Needed: the cross member of the robot's wire spool stand. Measure along it from the axis of the post that carries it, a 38.1 mm square tube welded to its rear face. The spool's axis is at 362 mm. There a steel back plate, 320 mm across, is welded to the front face. At 462 mm a flat bar 26 mm wide, which guides the wire, is welded to the rear face, 9° off square.

The member lies 23° off level. Spool and fittings weigh about 20 kg, centred on the spool's axis and roughly 80 mm in front of the member's middle. The stand turns with the robot's waist and is painted as a whole. 300 a year.

Everything joins by welding to two flat faces, so a length of rectangular steel tube is all that is needed. It is sawn square, with no holes.

The weight acts 333 mm from the post, measured level: 196 N × 0.333 m ≈ 65 N m. The tube is 38.1 × 25.4 × 2 mm and stands with its deep side in the plane of that load, where its section modulus is about 2,250 mm³ with its rounded corners. That gives 29 MPa, far under S235's yield. The spool's overhang to the front adds about 16 N m of twist, which a closed tube takes at some 5 MPa; an open channel would twist far more.

It is 506 mm long: 26 mm behind the post's axis, which leaves a 7 mm ledge for the weld, and 118 mm past the spool's axis, which takes it nearly 3 mm beyond the slanting guide bar.

The model, in build123d:

```python
"""Spool arm."""

import math
from build123d import *

SPOOL_FOOT = (128, 618)
SPOOL_AT = (-205, 760)
SPOOL_ARM_BOX = (25.4, 38.1, 2)
SPOOL_ARM_PAST = 100


def right(x, y=0, z=0):
    """A face that looks along +x; its coordinates are y and z."""
    return Plane((x, y, z), (0, 1, 0), (1, 0, 0))


SPOOL_RUN = math.dist(SPOOL_FOOT, SPOOL_AT)
SPOOL_ARM = (-26, round(SPOOL_RUN) + SPOOL_ARM_PAST + 18)
BOX_CORNER = 4
size = (SPOOL_ARM_BOX[1], SPOOL_ARM_BOX[0], SPOOL_ARM_BOX[2])
plane = right(SPOOL_ARM[0])
length = SPOOL_ARM[1] - SPOOL_ARM[0]

with BuildPart() as tube:
    with BuildSketch(plane):
        RectangleRounded(size[0], size[1], BOX_CORNER)
        RectangleRounded(size[0] - 2 * size[2], size[1] - 2 * size[2], BOX_CORNER - size[2], mode=Mode.SUBTRACT)
    extrude(amount=length)

result = tube.part
```
